- Mates with a battery 300 long, 140 wide and 120 mm high, 8 kg. Datum: the middle of its underside; x along its length.
- Job: hold the battery down, and keep it from moving along x, in a carrier that drives over kerbs.
- Foam pads lie between strap and battery top, 7 mm thick when pressed.
- The battery stands in a 2 mm sheet tray that ends at x ±184. M6 screws come up through it at x ±170, on the centre line; only their heads below can be reached.
- A plug on the battery's top comes within 29 mm of the centre line.
- Load: 160 N upward or along x.
- Outdoors, splashed.
- One per carrier, 300 a year.

The screws can be turned only from below, so the strap must carry its own nuts. Each foot has an 8.7 mm hole at x ±170 for a self-clinching M6 nut.

The strap is a hat of 2 mm DC01, laser-cut, bent four times and painted, since bare DC01 would rust in the splashes. Its legs are 301 mm apart inside and so hold the battery along x with 0.5 mm at each end. The crown's underside is 127 mm above the underside of the feet: 120 for the battery and 7 for the pressed pads. The foam thus sets the clamping force, not the torque on the screws.

A width of 40 mm keeps the edges 20 mm from the centre line, 9 mm clear of the plug. The feet end level with the tray at ±184.

The part in FreeCAD (millimetres):

```python
"""Battery strap."""

import FreeCAD as App
import Part
from FreeCAD import Vector

CLINCH = {3: (4.2, 6.3, 1.5), 4: (5.4, 7.9, 2), 6: (8.7, 11, 4)}  # self-clinching nuts: hole, body, height
SHEET = 2  # the strap's thickness; an inside bend radius that isn't given is one thickness
BATTERY = (300, 140, 120)
TRAY_L = 368
TRAY_PLAY = 0.5
STRAP_W = 40
STRAP_FOOT = TRAY_L / 2
STRAP_BOLT_X = 170
PAD_SQUEEZED = 7

STRAP_X, STRAP_H = BATTERY[0] / 2 + TRAY_PLAY + SHEET / 2, BATTERY[2] + PAD_SQUEEZED + SHEET / 2


def edges_at(shape, places):
    """The edges with their middles at these places."""
    return [e for e in shape.Edges if any(e.CenterOfMass.distanceToPoint(p) < 0.01 for p in places)]


def make_battery_strap():
    x_in, x_out = STRAP_X - SHEET / 2, STRAP_X + SHEET / 2
    z_in, z_out = STRAP_H - SHEET / 2, STRAP_H + SHEET / 2
    section = [
        (-STRAP_FOOT, 0), (-x_in, 0), (-x_in, z_in), (x_in, z_in), (x_in, 0), (STRAP_FOOT, 0),
        (STRAP_FOOT, SHEET), (x_out, SHEET), (x_out, z_out), (-x_out, z_out), (-x_out, SHEET), (-STRAP_FOOT, SHEET),
    ]
    points = [Vector(x, -STRAP_W / 2, z) for x, z in section]
    strap = Part.Face(Part.makePolygon(points + points[:1])).extrude(Vector(0, STRAP_W, 0))

    # inside and outside of the four bends
    inside = [Vector(side * x, 0, z) for side in (-1, 1) for x, z in ((x_out, SHEET), (x_in, z_in))]
    outside = [Vector(side * x, 0, z) for side in (-1, 1) for x, z in ((x_in, 0), (x_out, z_out))]
    strap = strap.makeFillet(SHEET, edges_at(strap, inside))
    strap = strap.makeFillet(2 * SHEET, edges_at(strap, outside))

    for x in (-STRAP_BOLT_X, STRAP_BOLT_X):
        strap = strap.cut(Part.makeCylinder(CLINCH[6][0] / 2, 3 * SHEET, Vector(x, 0, -SHEET)))
    return strap


result = make_battery_strap()
Part.show(result)
```
